- Right wall of the housing over an upright motor that travels on a robot's slide.
- Datum: the motor's axis, and the slide's underside (height 0).
- Motor and gearbox: 60 mm square, up to height 230.
- Hoses and cables run beside them, out to 50 mm from the axis, between heights 88 and 217.
- Floor below: top at height 66, 49 mm out. The housing lifts off it for service.
- End walls: 77 mm before and behind the axis, stepping in to 59 mm above height 228; this wall joins them.
- Cap: sits at height 245, 96 mm wide and 118 mm long.
- It starts and stops with the slide, so it should be light.
- Oil mist. 300 a year.

The lines decide the width. With 50 mm taken up beside the motor, the wall stands 60 mm out over most of its height, which leaves about 5 mm to the nearest hose even where the wall slopes.

From there it draws in at both ends. Below height 95 it slants to 53 mm, just outside the floor's edge, and stops 3 mm above the floor. The housing has to lift off past the hoses, which reach 50 mm. With a lower edge at 45 mm, inside the floor's edge, the inside would be only 43.7 mm out and catch them on the way up; at 53 mm it passes them by 1.5 mm. Above 213 it slants to 48 mm, half the cap's width, and runs upright to 245 as a neck for the cap. The upper corners are cut away beyond 59 mm, where the end walls step in. The left wall's lower edge must move out by the same 8 mm, from 45 to 53, and so must the end walls' lower corners, which lie inside the side walls, from 43 to 51; this is asked of their designers.

All this takes three parallel bends in 1.5 mm DC01, laser cut. The bends give a light panel its stiffness, and the welded ends close the box. It is painted after welding, so the seams are covered too.

The model, in CadQuery:

```python
"""Right housing side."""

import cadquery as cq

SKIN = 1.5
HOUSING_Y = 77
NECK_Y = 59
HOUSING_LINE = [(53, 69), (60, 95), (60, 213), (48, 228), (48, 245)]  # its lower edge passes the hoses, 50 out, as the housing lifts off


def beside(line, t):
    """The line that runs t to the left of this one."""
    points = [cq.Vector(*p) for p in line]
    left = [cq.Vector(0, 0, 1).cross(b - a).normalized() for a, b in zip(points, points[1:])]
    left = [left[0], *((a + b) * (1 / (1 + a.dot(b))) for a, b in zip(left, left[1:])), left[-1]]
    return [((p + n * t).x, (p + n * t).y) for p, n in zip(points, left)]


# the metal lies left of the line
near, far = HOUSING_LINE, beside(HOUSING_LINE, SKIN)
side = cq.Workplane("XZ").polyline(near + far[::-1]).close().extrude(HOUSING_Y, both=True)

# bends have an inner radius of SKIN; the last one turns the other way
inner = [far[1], far[2], near[3]]
outer = [near[1], near[2], far[3]]
for corners, r in ((inner, SKIN), (outer, 2 * SKIN)):
    for x, z in corners:
        side = side.edges(cq.selectors.NearestToPointSelector((x, 0, z))).fillet(r)

neck_z = HOUSING_LINE[3][1] + 1.5
middle = (NECK_Y + HOUSING_Y) / 2
side = side.cut(
    cq.Workplane("XY", origin=(0, 0, neck_z))
    .pushPoints([(35, -middle), (35, middle)])
    .rect(70, HOUSING_Y - NECK_Y)
    .extrude(260 - neck_z)
)

result = side
```
